A robot's screen mast stands on two upright aluminium knees, and each needs a foot that ties it to the plate below. Someone pulling the screen with 150 N, 945 mm above that plate, puts 71 N m on each foot, in any direction.

The knee is 16 mm thick and 86 mm long in the fore-and-aft direction. Its flat lower edge has two M8 threads, 18 mm deep, 24 mm ahead of and behind its middle. The plate below is 10 mm aluminium and will be tapped M6 wherever you ask; it can't be reached from underneath once fitted.

Measured from the knee's middle, an LED strip begins 44 mm ahead and a pillar stands 38 mm outboard. Knee and foot are joined on the bench and lowered in together. Dry interior, 400 feet a year.

The foot has to be screwed to the knee from below and to the plate from above, so the two sets of screws mustn't meet. It is a flat plate of S235, 60 x 86 x 10 mm, laser-cut, drilled and zinc plated.

Two M8 countersunk screws come up into the knee. Their heads are 5 mm deep, so they lie flush with the underside and still have 5 mm of steel above them. Steel keeps these seats firm on a foot this thin.

Four 7 mm holes for M6 lie 19 mm to each side and 32 mm ahead and behind. At 19 mm a cap screw's head clears the knee by 6 mm, enough for its key. Pulled sideways, the foot tips over its edge, and the two far screws, 49 mm away, hold 71 / (2 x 0.049) = 720 N each. The M8 screws have only 8 mm of lever and hold 4.4 kN each.

CAD program (CadQuery, mm):

```python
"""Mast sole."""

import cadquery as cq

SIDES = (1, -1)
SINK = 17.92  # ISO 10642

KNEE_L = 86
KNEE_SCREW = 24
SOLE_W, SOLE_T = 60, 10
SOLE_SCREWS = [(i * 19, j * 32) for j in (-1, 1) for i in SIDES]

result = (
    cq.Workplane("XY")
    .box(SOLE_W, KNEE_L, SOLE_T, centered=(True, True, False))
    .edges("|Z")
    .fillet(5)
    .faces(">Z")
    .workplane(origin=(0, 0, SOLE_T))
    .pushPoints(SOLE_SCREWS)
    .hole(7)
    .faces("<Z")
    .workplane(origin=(0, 0, 0))
    .pushPoints([(0, s * KNEE_SCREW) for s in SIDES])
    .cskHole(8 + 1, SINK, 90)
)
```
